Belly of a 29 g folding quadcopter; 300,000 a year. Datum: body centre, nose −x, heights from the ground.

- Meets the upper shell at 20.1: waist 28.6 x 30 mm, ears of 4.8 mm radius at (±16.7, ±16.7), and a tail hump 9.8 mm wide, out to x = 16.2.
- Pivots an arm in each ear: bore 3.6 mm, 5.0 mm wide, from 13.3 to 19.9. Arms open on the diagonals and fold anticlockwise from above, 120° to nose and tail, 125° to the sides.
- Stops each arm at both ends and holds it there. The arm has a lobe of 3.5 mm radius, 19.0 to 19.9 high, with 35° flanks. Passing takes 0.5 to 2 N at 15.5 mm.
- Houses a pack sliding in from the tail: 20.1 mm wide (21.7 over finger ribs behind x = 9.7), 4.35 to 13.55 high, front at x = −11.5, with a 0.85 mm tooth below, its rear edge near x = 13.
- Steadies a hanging plug at y = −6.4.
- Clears a camera 8.0 mm square in the nose wall, centred at y = 0 and 17.3 high.
- Carries a 0.3 mm film over the pack, on rails at 13.65, and vents the two circuit boards above it.
- Receives 2.8 mm posts at (±9.8, ±12.8), ending at 12.7, each held by a 1.4 mm screw from below.
- 1,000 folds; 1 m falls.

The hardest demand is a click that lasts 1,000 folds without added springs. A leaf moulded into the ABS stands behind each hinge. Its root lies in a well at 11.0, below the 13.2 floor, which makes it about 8 mm long to the lobe. Lifted 0.45 mm, it sees about 20 MPa. Rooted at the floor it would be 6 mm long and see 20 × (8/6)² = 36 MPa, close to yield.

The faces of each arm's gap are the hard stops. At the 125° corners the leaf is wider, so the same lobe is held at both ends.

The bay's floor has a 10 mm wide tongue with a window for the pack's tooth. It bends 0.8 mm over 10 mm, a strain of about 1.2%. A T-slot with a funnel takes the plug's push and pull.

The mould parts at the seam, with slides for the tail's openings and the nose end.

CAD program (FreeCAD, mm):

```python
"""Lower shell."""

import math
import FreeCAD as App
import Part
from FreeCAD import Vector

WALL = 1.0
DRAFT = 0.6
INSIDE_R = 0.25  # where walls meet floors
HINGE_XY = 16.7
CORNERS = {"front right": (135, 120, 75, False), "front left": (225, 125, -11.5, True),
           "rear left": (315, 120, 86, False), "rear right": (45, 125, -11.5, True)}
HINGE_R = HINGE_XY * math.sqrt(2)
BAY_Z = 3.3
BELLY_Z = 11.8
FLOOR_Z = 13.2
SEAM_Z = 20.1
BODY_X, BODY_Y, EAR_R = 14.3, 15.0, 4.8
SEAM_PLAN = (BODY_X, BODY_Y, HINGE_XY, EAR_R, 4.5, 6.0)
KEY_X = 11.1
HUMP_R = 4.9
HUMP_END = 16.2
PLAY = 0.12
CAMERA_Z = 17.3
CAMERA_W = 8.0
STUB_D = 3.5
STUB_H = 1.6
END_PLAY = 0.05
SHOULDER_R = 2.4
FINGER_R, FINGER_T, FINGER_FACE, FINGER_ROOT_T, FINGER_ROOT_W, FLANK = 3.05, 1.0, 1.1, 1.3, 3.7, 35
CAM_R = 3.5
RAMP_Z = 17.8
WELL_Z = 11.0
WELL_GAP = 0.5
POST_X = 9.8
POST_Y = 12.8
POST_D = 2.8
POST_Z = 12.7
SCREW_D = 1.4
ARM_W, ARM_Z0, ARM_Z1 = 5.0, 13.3, 19.9
BAY_FRONT, BAY_Y, LEDGE_Z = -15.0, 11.2, 12.8
BAY_IN_Y, BAY_FLOOR, LINTEL_Z = 10.15, BAY_Z + WALL, 13.65
ROOF_X0 = -8.5
ROOF_X1 = 12.9
CATCH_ROOT, CATCH_END, CATCH_W, CATCH_EDGE, WINDOW_L = 3.0, 14.4, 10.0, 13.0, 2.7
TOOTH_W = 4.0
VENT_W, VENT_PITCH, VENT_X, VENT_Y, VENT_L, VENT_Z, VENT_H = 1.1, 2.2, 5.5, 12.5, 2.3, 17.2, 3.6
GRIP_X = 10.2
GRIP_TOP = 9.55
PACK_FRONT = -11.5
POLE_Y = -6.4
HEADER_W = 3.2
WING_X = -12.6
WING_W = 4.6
SLOT_TOP = FLOOR_Z
QUARTERS = [(1, 1), (-1, 1), (-1, -1), (1, -1)]
POSTS = [(i * POST_X, k * POST_Y) for i, k in QUARTERS]


def polar(r, angle):
    return r * math.cos(math.radians(angle)), r * math.sin(math.radians(angle))


def lean(height):
    return height * math.tan(math.radians(DRAFT))


def level(z, wire):
    return wire.translated(Vector(0, 0, z))


def slab(wire, z, height):
    return Part.Face(level(z, wire)).extrude(Vector(0, 0, height))


def both_sides(half):
    return half + [(x, -y, *r) for x, y, *r in reversed(half)]


def joined(runs):
    """A closed wire of arcs (start, middle, end) with lines between them."""
    edges = []
    for run, following in zip(runs, runs[1:] + runs[:1]):
        if (run[0] - run[2]).Length > 1e-6:
            edges.append(Part.Arc(*run).toShape())
        if (run[2] - following[0]).Length > 1e-6:
            edges.append(Part.LineSegment(run[2], following[0]).toShape())
    return Part.Wire(edges)


def rounded(corners):
    """A wire through corners (x, y) or (x, y, radius)."""
    if sum(a[0] * b[1] - a[1] * b[0] for a, b in zip(corners, corners[1:] + corners[:1])) < 0:
        corners = corners[::-1]
    points, runs = [Vector(c[0], c[1], 0) for c in corners], []
    for k, corner in enumerate(corners):
        p, r = points[k], (*corner, 0)[2]
        a, b = (points[k - 1] - p).normalize(), (points[(k + 1) % len(points)] - p).normalize()
        half = math.acos(a.dot(b)) / 2
        runs.append((p + a * (r / math.tan(half)), p + (a + b).normalize() * (r / math.sin(half) - r), p + b * (r / math.tan(half))))
    return joined(runs)


def plan(sizes, inset=0.0):
    """The body's outline: a waist and four round ears, joined by hollow blends."""
    x, y, c, r, r_end, r_side = (v + way * inset for v, way in zip(sizes, (-1, -1, 0, -1, 1, 1)))
    ear = Vector(c, c, 0)
    end = Vector(x + r_end, c - math.sqrt((r + r_end) ** 2 - (x + r_end - c) ** 2), 0)
    side = Vector(c - math.sqrt((r + r_side) ** 2 - (y + r_side - c) ** 2), y + r_side, 0)
    to_end, to_side = (end - ear).normalize(), (side - ear).normalize()
    first, last = ear + to_end * r, ear + to_side * r
    quarter = [(Vector(x, end.y, 0), end + (Vector(-1, 0, 0) - to_end).normalize() * r_end, first),
               (first, ear + Vector(*polar(r, 45), 0), last),
               (last, side + (Vector(0, -1, 0) - to_side).normalize() * r_side, Vector(side.x, y, 0))]
    runs = []
    for i, k in QUARTERS:
        turned = [tuple(Vector(i * v.x, k * v.y, 0) for v in run) for run in quarter]
        runs += turned if i * k > 0 else [run[::-1] for run in reversed(turned)]
    return joined(runs)


def hinge_place(corner):
    bearing = CORNERS[corner][0]
    return App.Placement(Vector(*polar(HINGE_R, bearing), 0), App.Rotation(Vector(0, 0, 1), bearing)).toMatrix()


HINGES = [hinge_place(c) for c in CORNERS]


def hump_plan(inset=0.0):
    r = HUMP_R - inset
    return rounded(both_sides([(KEY_X - r, r, r), (HUMP_END - inset, r, 1.9 - inset)]))


def sunk(outline, top, bottom, radius=0.0):
    """A drafted body that narrows from its outline at top down to bottom, where its edges may be rounded.

    The outline is a function of its inset."""
    body = Part.makeLoft([level(bottom, outline(lean(top - bottom))), level(top, outline(0.0))], True, True)
    if not radius:
        return body
    return body.makeFillet(radius, [e for e in body.Edges if all(abs(v.Z - bottom) < 1e-4 for v in e.Vertexes)])


def arm_gap(swing):
    """The wedge that an arm sweeps; its two faces are the stops."""
    def wedge(z):
        w = ARM_W / 2 + lean(z - ARM_Z0)
        heel = polar(w / math.sin(math.radians(swing / 2)), 180 + swing / 2)
        return level(z, rounded([heel, (9, -w), polar(12, swing / 2), turn((9, w), swing)]))
    return Part.makeLoft([wedge(z) for z in (FLOOR_Z, SEAM_Z + 1)], True, True)


def box_plan(x0, x1, y, r0, r1, inset=0.0):
    return rounded(both_sides([(x0 + inset, y - inset, max(r0 - inset, 0)), (x1 - inset, y - inset, max(r1 - inset, 0))]))


LEAST_SWING = min(swing for _, swing, *_ in CORNERS.values())
FLANK_RUN = (CAM_R - FINGER_R) / math.tan(math.radians(FLANK))


def turn(corner, angle):
    (x, y), (c, s) = corner, polar(1, angle)
    return x * c - y * s, x * s + y * c


def finger_plan(face, thickness, spread=0.0, inward=0.0):
    """The leaf's section, with its face and two flanks toward the hinge. The flank that holds the folded arm is turned on by spread."""
    w = face / 2 + FLANK_RUN
    side = [(inward - FINGER_R, face / 2), (inward - CAM_R, w), (-FINGER_R - thickness, w)]
    return rounded(side + [turn((x, -y), spread) for x, y in reversed(side)])


def detent_finger(swing):
    """It flares at the root, tapers to bend evenly, and has a lead-in at the tip."""
    root, spread, neck = FINGER_ROOT_W - 2 * FLANK_RUN, swing - LEAST_SWING, RAMP_Z + 0.4
    draft = lean(neck - WELL_Z)
    sections = {WELL_Z + rise: finger_plan(root + flare, FINGER_ROOT_T + flare, 0, draft + flare) for rise, flare in ((0, 0.2), (0.12, 0.07), (0.4, 0))}
    sections.update({neck: finger_plan(FINGER_FACE, FINGER_T, spread), ARM_Z1 - 0.3: finger_plan(FINGER_FACE, FINGER_T, spread),
                     ARM_Z1: finger_plan(FINGER_FACE - 0.1, FINGER_T, spread, -0.15)})
    return Part.makeLoft([level(z, section) for z, section in sections.items()], True, True)


def well_plan(grow=0.0):
    gap = WELL_GAP + grow
    return box_plan(-FINGER_R - FINGER_ROOT_T - gap - 0.1, gap + 0.1 - FINGER_R, FINGER_ROOT_W / 2 + gap, 0.4 + grow, 0.4 + grow)


def lower_stub():
    """The hinge's lower pivot on its thrust collar, cored from above."""
    r, top, collar = STUB_D / 2, ARM_Z0 + STUB_H, ARM_Z0 - END_PLAY
    corners = [(r - WALL, FLOOR_Z), (SHOULDER_R, FLOOR_Z), (SHOULDER_R - END_PLAY, collar), (r, collar), (r, top - 0.3), (r - 0.3, top), (r - WALL, top)]
    profile = Part.makePolygon([Vector(x, 0, z) for x, z in corners + corners[:1]])
    return Part.Face(profile).revolve(Vector(0, 0, 0), Vector(0, 0, 1), 360)


BAY_TOP = FLOOR_Z + 2 * INSIDE_R
BAY_IN_X = BODY_X - WALL - lean(SEAM_Z - BAY_TOP)


def crosswise(corners, x0, x1):
    """A prism along x through corners (y, z)."""
    profile = Part.makePolygon([Vector(x0, y, z) for y, z in corners + corners[:1]])
    return Part.Face(profile).extrude(Vector(x1 - x0, 0, 0))


def bay_mouth(x0, x1):
    w = BAY_IN_Y + lean(LINTEL_Z - BAY_FLOOR)
    return crosswise([(-BAY_IN_Y, BAY_FLOOR), (BAY_IN_Y, BAY_FLOOR), (w, LINTEL_Z), (-w, LINTEL_Z)], x0, x1)


def rear_vents(x0, x1):
    # Turned so that the slot's x and y run along y and z
    slot = box_plan(-VENT_W / 2, VENT_W / 2, VENT_H / 2, VENT_W / 2, VENT_W / 2).rotated(Vector(0, 0, 0), Vector(1, 1, 1), 120)
    return [Part.Face(slot.translated(Vector(x0, k * VENT_PITCH, VENT_Z))).extrude(Vector(x1 - x0, 0, 0)) for k in (-1, 0, 1)]


def grip_notches():
    """The bay's sides are cut back at the mouth, and bare the pack's ribbed flanks."""
    x, top = GRIP_X - 1.2, GRIP_TOP + 0.25
    profile = rounded([(x - lean(top - BAY_Z), BAY_Z), (HUMP_END, BAY_Z), (HUMP_END, top), (x, top, 0.8)])
    profile = profile.rotated(Vector(0, 0, 0), Vector(1, 0, 0), 90)
    return [Part.Face(profile.translated(Vector(0, way * (BAY_IN_Y - 0.55), 0))).extrude(Vector(0, way * 2, 0)) for way in (1, -1)]


def make_lower_shell():
    shell = sunk(lambda d: plan(SEAM_PLAN, d), SEAM_Z, BELLY_Z, 0.8)
    shell = shell.fuse(sunk(lambda d: box_plan(BAY_FRONT, BODY_X - 0.15, BAY_Y, 0.9, 0, d), LEDGE_Z, BAY_Z, 0.4))
    shell = shell.fuse(sunk(hump_plan, SEAM_Z, LINTEL_Z))
    boss = sunk(lambda d: well_plan(0.9 - d), POST_Z, WELL_Z - 0.9, 0.5)
    for place in HINGES:  # under the detents' wells
        shell = shell.fuse(boss.transformed(place))
    shell = shell.removeSplitter()
    # Hollow, battery bay with the rails for its roof, and its mouth
    shell = shell.cut(sunk(lambda d: plan(SEAM_PLAN, WALL + d), SEAM_Z, FLOOR_Z, INSIDE_R))
    shell = shell.cut(sunk(lambda d: hump_plan(WALL + d), SEAM_Z, LINTEL_Z + WALL))
    shell = shell.fuse(Part.makeBox(ROOF_X1 - ROOF_X0, 2 * BAY_Y, LINTEL_Z - FLOOR_Z, Vector(ROOF_X0, -BAY_Y, FLOOR_Z))).removeSplitter()
    bay_y = BAY_IN_Y + lean(BAY_TOP - BAY_FLOOR)
    shell = shell.cut(sunk(lambda d: box_plan(-BAY_IN_X, BAY_IN_X, bay_y, 0, 0, d), BAY_TOP, BAY_FLOOR, INSIDE_R))
    shell = shell.cut(bay_mouth(BAY_IN_X - 1, HUMP_END + 2))
    for notch in grip_notches():
        shell = shell.cut(notch)
    # Battery catch: a tongue of the floor with a window for the pack's tooth
    slot = slab(box_plan(CATCH_ROOT, HUMP_END, WALL / 2, WALL / 2, WALL / 2), BAY_Z, WALL)
    for way in (1, -1):
        shell = shell.cut(slot.translated(Vector(0, way * (CATCH_W + WALL) / 2, 0)))
    shell = shell.cut(slab(box_plan(CATCH_EDGE, HUMP_END, CATCH_W / 2, 0, 0), BAY_Z, WALL))
    shell = shell.fuse(slab(box_plan(CATCH_EDGE, CATCH_END, CATCH_W / 2, 0, 1), BAY_Z, WALL)).removeSplitter()
    shell = shell.cut(slab(box_plan(CATCH_EDGE - WINDOW_L, CATCH_EDGE, TOOTH_W / 2 + 0.4, 0.3, 0.3), BAY_Z, WALL))
    # Vents beside the bay and in the tail, to the room between the boards
    vent = slab(box_plan(-VENT_W / 2, VENT_W / 2, VENT_L / 2, VENT_W / 2, VENT_W / 2), BELLY_Z, BAY_TOP - BELLY_Z)
    vents = [vent.translated(Vector(i * VENT_X + way * VENT_PITCH / 2, k * VENT_Y, 0)) for i, k in QUARTERS for way in (1, -1)]
    shell = shell.cut(vents + rear_vents(BODY_X, HUMP_END + 1))
    # T-slot with a funnel, which takes the pack's push and pull off the battery plug; and the pack's stop
    edge = POLE_Y + WING_W / 2 + 1.5
    for y0, y1 in ((-BAY_IN_Y - 0.4, edge), (-POLE_Y - 1.3 / 2, -POLE_Y + 1.3 / 2)):
        sections = []
        for z in (BAY_FLOOR, SLOT_TOP):
            d = lean(z - BAY_FLOOR)
            sections.append(level(z, rounded([(-BODY_X + d, y0 + d), (PACK_FRONT - d, y0 + d), (PACK_FRONT - d, y1 - d), (-BODY_X + d, y1 - d)])))
        shell = shell.fuse(Part.makeLoft(sections, True, True))
    shell = shell.removeSplitter()
    mouth = lean(SLOT_TOP - BAY_FLOOR) + PLAY / 2
    start = lean(0.3)  # the slot starts inside the funnel, and its inner corners grow rounder with depth
    shell = shell.cut(sunk(lambda d: header_plan(mouth - start - d, 0.0, start + d), SLOT_TOP - 0.3, BAY_FLOOR))
    shell = shell.cut(Part.makeLoft([level(SLOT_TOP - 0.6, header_plan(mouth)), level(SLOT_TOP, header_plan(mouth, 0.3))], True, True))
    # Notch for the camera
    w, z = CAMERA_W / 2 + PLAY, CAMERA_Z - CAMERA_W / 2 - 0.05
    shell = shell.cut(crosswise([(-w, z), (w, z), (w + lean(8), z + 8), (-w - lean(8), z + 8)], -BODY_X - 1, -BODY_X + 2))
    # Hinges: the gap that each arm sweeps, its detent and its lower pivot
    well = sunk(lambda d: well_plan(-d), BAY_TOP, WELL_Z)
    for corner, (_, swing, *_) in CORNERS.items():
        place = hinge_place(corner)
        shell = shell.cut(arm_gap(swing).transformed(place))
        shell = shell.cut(well.transformed(place))
        shell = shell.fuse(detent_finger(swing).transformed(place))
        shell = shell.fuse(lower_stub().transformed(place))
    shell = shell.removeSplitter()
    # Sockets for the posts, and holes for their screws
    for x, y in POSTS:
        shell = shell.cut(Part.makeCone(POST_D / 2 + 0.03, POST_D / 2 + 0.13, FLOOR_Z + INSIDE_R - POST_Z, Vector(x, y, POST_Z)))
        shell = shell.cut(Part.makeCylinder(SCREW_D / 2 + 0.1, 2 * (POST_Z - BELLY_Z), Vector(x, y, BELLY_Z)))
    return shell.removeSplitter()


def header_plan(grow=0.0, funnel=0.0, radius=0.0):
    """The battery plug seen from above: a body with two wings that slide down the T-slot."""
    back, wing, front = -BODY_X + WALL + 0.24 - grow, WING_X + grow + funnel, PACK_FRONT - 0.1 + 4 * max(grow, 0)
    wide, narrow = WING_W / 2 + grow + funnel, HEADER_W / 2 + grow + funnel
    return rounded(both_sides([(back, wide), (wing, wide), (wing, narrow, radius), (front, narrow)])).translated(Vector(0, POLE_Y, 0))


result = make_lower_shell()
Part.show(result)
```
